This is the front wall of an outdoor electrical box. It closes the box between floor and lid, holds six cable glands and carries the lid's two hinges.

Datum: centre line of the box, and the floor's upper face as height 0. The side walls are 880 mm apart. The floor has a lip, folded up behind the wall to 20.5 mm, with a 2 mm inside bend. The hinge axis is at 182.5 mm, and the lid's edge starts 1 mm above it. Each hinge takes two M5 screws, 15 mm below the axis and 15 mm either side of the hinge's middle, which is 250 mm off centre. Each holds the lid with 2.5 N·m. There is no room for a spanner behind them.

M25 glands, right side: 380 mm off centre at height 145.5, 400 at 100.5, 400 at 55.5. Left side: 380 at 145.5, 400 at 100.5, 325 at 100.5. Rain and vibration. We build 300 a year.

A flat sheet is enough, since the floor's lip and the side walls stiffen three of its edges. The upper edge is free and springs a little as the lid swings. Even if only the 50 mm behind a hinge carried its 2.5 N·m, the sheet would see 6 × 2500 / (50 × 1.5²) = 133 MPa, just under the 140 MPa at which the softest DC01 yields, and in truth the load spreads wider. I cut it by laser from 1.5 mm DC01, with all holes in the same cut, and weld it to lip and sides before powder coating.

It is 880 mm wide and runs from 2 mm to 181.5 mm. The lower edge starts where the floor's bend ends, so the sheet lies flat against the lip. The upper edge stops 1 mm below the hinge axis, which leaves a 2 mm slit to the lid for a sealing strip behind.

The hinges need threads that 1.5 mm sheet can't give. The four holes are therefore 6.4 mm, for self-clinching M5 nuts pressed in from behind, and no spanner is needed. Prying over the 10 mm from screw to hinge edge, 2.5 N·m puts about 125 N on each screw. Gland holes are 25.3 mm, clear of the M25 thread, with locknuts inside.

The part in build123d (millimetres):

```python
"""Box front. x points forward and y to the left. The brief's height 0, the floor's upper face, is at z = 309.5; the wall's outer face is at x = -263."""

from build123d import *

SIDES = (-1, 1)  # right, left
CUT = Mode.SUBTRACT
SKIN_T, SKIN_R = 1.5, 2
BOX_FRONT = -263
BOX_HALF = 440
BOX_Z = 308
BOX_FLOOR = BOX_Z + SKIN_T
HINGE_Z = 492
HINGE_Y = 250
HINGE_HOLES = 30
CLINCH = (6.4, 8.7, 2)
GLAND_THREAD = 25
GLAND_AT = [(-380, 455), (-400, 410), (-400, 365), (380, 455), (400, 410), (325, 410)]  # y, z. Each side: motor, small leads, then engine or generator
HINGE_SCREWS = [(s * HINGE_Y + k * HINGE_HOLES / 2) for s in SIDES for k in SIDES]


def holes(d, places):
    with Locations(*places):
        Circle(d / 2, mode=CUT)


low = BOX_FLOOR + SKIN_R
with BuildPart() as wall:
    with BuildSketch(Plane.YZ.offset(BOX_FRONT)):
        with Locations((0, low)):
            Rectangle(2 * BOX_HALF, HINGE_Z - 1 - low, align=(Align.CENTER, Align.MIN))
        holes(GLAND_THREAD + 0.3, GLAND_AT)
        holes(CLINCH[0], [(y, HINGE_Z - HINGE_HOLES / 2) for y in HINGE_SCREWS])
    extrude(amount=-SKIN_T)

result = wall.part
```
